- Closes the brake and encoder at the rear of a 60 mm square motor.
- Datum: the brake housing's rear face and the shaft axis. Its mouth is an octagon, 54.4 mm across flats.
- M3 threads for the cover lie at (−16.5, 26) mm and each quarter turn; the screws are 20 mm long. Other M3 heads, 5.6 mm across and 2.4 high, stand at (16.5, 26) and each quarter turn.
- Inside: a brake 50 mm across, up to 8 mm deep, and 49.6 mm across its screw heads, up to 19.4 mm deep; its leads, on +x, reach 26.7 mm from the axis. Behind it, a board 49 mm across, up to 32.2 mm deep, and a hood up to 44.7 mm deep.
- A brake set screw 19.1 mm deep must be reached from +y.
- On +x, a 5 x 3 mm plug enters 22.7 mm deep. A cable outlet over it, 21 mm wide, spans 17.5 to 35.5 mm, with M2.5 screws at 26.5 mm, 7 mm to each side.
- A ribbon, 12.4 x 1 mm, leaves at −y by the joint, round a rubber grommet 13.5 mm wide that is glued into the cover.
- The motor's mounting screws, at (±25, ±25) mm on its front flange, are reached from the rear, past the cover's corners.
- 5,000 a year.

A deep, closed box with eight screw places suits die casting in A380, and the metal also carries heat away. The cover is 48.5 mm long with a 2 mm end wall, which leaves 1.8 mm behind the hood. Draft is 1 degree outside and 1.4 inside, so the walls of the four main sides grow from 1.85 mm at the rim to about 2.2.

The room is round, 51.7 mm at the rim, with a flat-backed bay behind each of those sides. Four corner lips, 1.5 mm high, enter the housing's mouth.

The cover screws stand on a 12 mm foot, so a 20 mm screw gets 8 mm of thread. Their 3.2 mm holes are drilled, because a cored hole's draft would thin the wall beside them. Windows in the foot clear the other four heads, and a notch of 14 x 2.5 mm lets the ribbon out.

An 11 mm hole gives access to the set screw and a 7 mm hole passes the plug. Two inner ribs give the outlet's screws more thread.

CAD program (build123d, mm):

```python
"""Rear cover.

z = 0 lies on the brake housing's rear face, and z runs to the rear. CAP_AT, COIL_PLUG_AT, the outlet's "at" and the depth in cover_side
are measured from the motor's flange face, which lies COVER_AT = 74.5 ahead of it.
"""

import math
from functools import cache
from build123d import *

FRAME = 60
FLUTE_AT, FLUTE_R, LOBE_R = 20, 5, 1.5  # the corner flutes clear the heads of the mounting screws
SCREW_NEAR, SCREW_FAR = 16.5, 26
DRAFT_IN = 2.5
CAST_R = 1
FRONT_LEN, REAR_LEN, HOUSING_LEN, COVER_LEN = 15, 14, 15.5, 48.5
ROOM_AF, ROOM_R = 54.4, 3  # the brake housing's eight-sided mouth
HOUSING_FLOOR = 3.5
SHEET = 0.5
STATOR_SHEETS = 60
CUP_LEN = 20
BRAKE_GAP = 0.12  # within 0.02: each set of spacers is ground to suit its armature and disc
ARMATURE_T = 2.9
DISC_T = 3.5
PLATE_T = 2.5
COIL_SOCKET = (8, 7.4, 4.6)
LEG_LEN = 8
COVER_AF, COVER_DRAFT, COVER_FOOT, COVER_EDGE_R, COVER_CORNER_R = 57, 1, 12, 1.2, 1.6
CHANNEL_W, WINDOW_W, WINDOW_H = 6.6, 6.8, 5.5
COVER_WALL, COVER_ROOM_D, COVER_BAY_AF, COVER_BAY_W, COVER_DRAFT_IN = 2, 51.7, 55, 20, 1.4
LIP_H, LIP_PLAY, COVER_RIB_W, COVER_RIB_X, COVER_RIB_FROM = 1.5, 0.25, 5.5, 25.6, 22
COVER_HOLE_D = 3.2  # drilled, since a cored hole's draft would thin the wall to the flute
RIBBON_NOTCH_W, RIBBON_NOTCH_H, PLUG_HOLE_D = 14, 2.5, 7
DIMPLE_D, DIMPLE_DEEP, DIMPLE_PITCH = 5, 0.3, (27, 29)
CAP_AT = 89.5
CAP_HOLE_D = 11
BRAKE_OUTLET = dict(at=92, length=18, nose=0.5, base=21, top=16, height=10, wall=1.5, screws=(9,), across=7, cable=4, cable_z=5, bush=6.5, foot=0, corner=1.2, saddle=6.4)
STACK = STATOR_SHEETS * SHEET
REAR_AT = FRONT_LEN + STACK
HOUSING_AT = REAR_AT + REAR_LEN
COVER_AT = HOUSING_AT + HOUSING_LEN
CUP_AT = HOUSING_AT + HOUSING_FLOOR
CUP_FACE = CUP_AT + CUP_LEN
SPACER_LEN = BRAKE_GAP + ARMATURE_T + DISC_T
PLATE_AT = CUP_FACE + SPACER_LEN
BASE_AT = PLATE_AT + PLATE_T
COIL_PLUG_AT = BASE_AT + LEG_LEN - COIL_SOCKET[2] / 2
COVER_RIM_AF = COVER_AF + 2 * COVER_LEN * math.tan(math.radians(COVER_DRAFT))


def polar(r, angle):
    return r * math.cos(math.radians(angle)), r * math.sin(math.radians(angle))


def turned(point, angle):
    c, s = polar(1, angle)
    return point[0] * c - point[1] * s, point[0] * s + point[1] * c


def lean(height, degrees):
    return height * math.tan(math.radians(degrees))


QUARTERS = (0, 90, 180, 270)
TIE_HOLES = [turned((SCREW_NEAR, SCREW_FAR), a) for a in QUARTERS]
COVER_HOLES = [turned((-SCREW_NEAR, SCREW_FAR), a) for a in QUARTERS]


def level(z):
    return Plane.XY.offset(z)


def edges_at(part, z):
    return [e for e in part.edges() if all(abs(e.position_at(t).Z - z) < 1e-4 for t in (0, 0.5, 1))]


def drafted(outline, start, end, degrees):
    """The outline from one height to another, narrowing by the draft on the way (widening, if it is negative)."""
    way = (0, 0, math.copysign(1, end - start))
    with BuildPart() as prism:
        extrude(level(start) * outline, amount=abs(end - start), dir=way)
        draft(prism.faces().filter_by(lambda f: abs(f.normal_at().Z) < 0.5), Plane((0, 0, start), z_dir=way), degrees)
    return prism.part


def body_outline(inset=0):
    """The square body with a flute at each corner."""
    with BuildSketch() as outline:
        Rectangle(FRAME - 2 * inset, FRAME - 2 * inset)
        with GridLocations(FRAME + 2 * FLUTE_AT, FRAME + 2 * FLUTE_AT, 2, 2):
            RectangleRounded(FRAME + 2 * inset, FRAME + 2 * inset, FLUTE_R + inset, mode=Mode.SUBTRACT)
        fillet([v for v in outline.vertices() if max(abs(v.X), abs(v.Y)) > FRAME / 2 - inset - 1e-3], LOBE_R)
    return outline.sketch


def octagon(across, radius=0):
    with BuildSketch() as outline:
        RegularPolygon(across / 2, 8, major_radius=False, rotation=22.5)
        if radius:
            fillet(outline.vertices(), radius)
    return outline.sketch


def open_slots(width, places):
    """Slots with a round end at each place, which run out through the nearest side of the frame."""
    with BuildSketch() as slots:
        for x, y in places:
            way = (math.copysign(FRAME / 8, x), 0) if abs(x) > abs(y) else (0, math.copysign(FRAME / 8, y))
            SlotCenterPoint((x + way[0] / 2, y + way[1] / 2), (x, y), width)
    return slots.sketch


def cover_side(depth, angle=0):
    """A plane on one of the cover's drafted flats: x runs to the rear, z outward."""
    c, s = polar(1, COVER_DRAFT)
    z = depth - COVER_AT
    return Plane((*polar(COVER_RIM_AF / 2 - lean(z, COVER_DRAFT), angle), z), x_dir=(*polar(-s, angle), c), z_dir=(*polar(c, angle), s))


def cover_outline():
    """Eight-sided, with a screw channel beside each end of each flat."""
    with BuildSketch() as outline:
        add(octagon(COVER_RIM_AF - 2 * lean(COVER_FOOT, COVER_DRAFT)))
        add(open_slots(CHANNEL_W, TIE_HOLES + COVER_HOLES), mode=Mode.SUBTRACT)
        fillet(outline.vertices(), COVER_CORNER_R)
    return outline.sketch


def cover_room(more=0):
    """The cover's inside at its rim: round at the corners, with a bay behind each flat."""
    with BuildSketch() as outline:
        Circle(COVER_ROOM_D / 2 + more)
        Rectangle(COVER_BAY_AF + 2 * more, COVER_BAY_W + 2 * more)
        Rectangle(COVER_BAY_W + 2 * more, COVER_BAY_AF + 2 * more)
        fillet([v for v in outline.vertices() if math.hypot(v.X, v.Y) < COVER_BAY_AF / 2], CAST_R)
        fillet([v for v in outline.vertices() if math.hypot(v.X, v.Y) > math.hypot(COVER_BAY_AF, COVER_BAY_W) / 2 - 0.01], 2.4)
    return outline.sketch


def cover_openings():
    """What the core forms in the cover's foot: windows over the housing screws, and the ribbon's notch."""
    with BuildPart() as openings:
        with BuildSketch(level(-LIP_H)):
            for angle in QUARTERS:
                with Locations(Rot(Z=angle) * Pos(SCREW_NEAR - WINDOW_W / 2, SCREW_FAR - WINDOW_W / 2)):
                    RectangleRounded(2 * WINDOW_W, 2 * WINDOW_W, WINDOW_W / 2, align=Align.MIN)
        extrude(amount=LIP_H + WINDOW_H, taper=DRAFT_IN)
        with BuildSketch():
            with Locations((0, -FRAME / 2)):
                Rectangle(RIBBON_NOTCH_W, 8)
        extrude(amount=RIBBON_NOTCH_H, taper=2 * DRAFT_IN)
    return openings.part


@cache
def rear_cover_casting():
    floor = COVER_LEN - COVER_WALL
    with BuildPart() as casting:
        add(drafted(cover_outline(), COVER_FOOT, COVER_LEN, COVER_DRAFT))
        fillet(edges_at(casting.part, COVER_LEN), COVER_EDGE_R)
        add(drafted(body_outline((FRAME - COVER_RIM_AF) / 2), 0, COVER_FOOT, COVER_DRAFT))
        with BuildSketch():  # four corner lips enter the brake housing
            add(octagon(ROOM_AF - 2 * LIP_PLAY, ROOM_R))
            Circle(COVER_ROOM_D / 2, mode=Mode.SUBTRACT)
            Rectangle(FRAME, COVER_BAY_W + 6, mode=Mode.SUBTRACT)
            Rectangle(COVER_BAY_W + 6, FRAME, mode=Mode.SUBTRACT)
        extrude(amount=-LIP_H, taper=COVER_DRAFT)
        add(drafted(cover_room(), 0, floor, COVER_DRAFT_IN), mode=Mode.SUBTRACT)
        fillet(edges_at(casting.part, floor), CAST_R)
        with BuildSketch(level(floor)):  # ribs for the brake outlet's screws
            with Locations((COVER_RIB_X - lean(floor - COVER_RIB_FROM, COVER_DRAFT_IN), 0)), GridLocations(0, 2 * BRAKE_OUTLET["across"], 1, 2):
                Rectangle(3.2, COVER_RIB_W + 1, align=(Align.MIN, Align.CENTER))
        extrude(amount=COVER_RIB_FROM - floor, taper=COVER_DRAFT_IN)
        add(cover_openings(), mode=Mode.SUBTRACT)
        with Locations(level(COVER_LEN)), GridLocations(*DIMPLE_PITCH, 2, 2):
            Hole(DIMPLE_D / 2, DIMPLE_DEEP)
    return casting.part


def outlet_screws(o):
    return [(x, side * o["across"]) for x in o["screws"] for side in (1, -1)]


with BuildPart() as cover:
    add(rear_cover_casting())
    with Locations(level(COVER_FOOT)), Locations(*COVER_HOLES):
        Hole(COVER_HOLE_D / 2, COVER_FOOT)
    with Locations(cover_side(CAP_AT, 90)):
        Hole(CAP_HOLE_D / 2, 4)
    with Locations(cover_side(COIL_PLUG_AT)):
        Hole(PLUG_HOLE_D / 2, 4)
    with Locations(cover_side(BRAKE_OUTLET["at"])), Locations(*outlet_screws(BRAKE_OUTLET)):
        Hole(2.5 / 2, 5.5)

result = cover.part
```
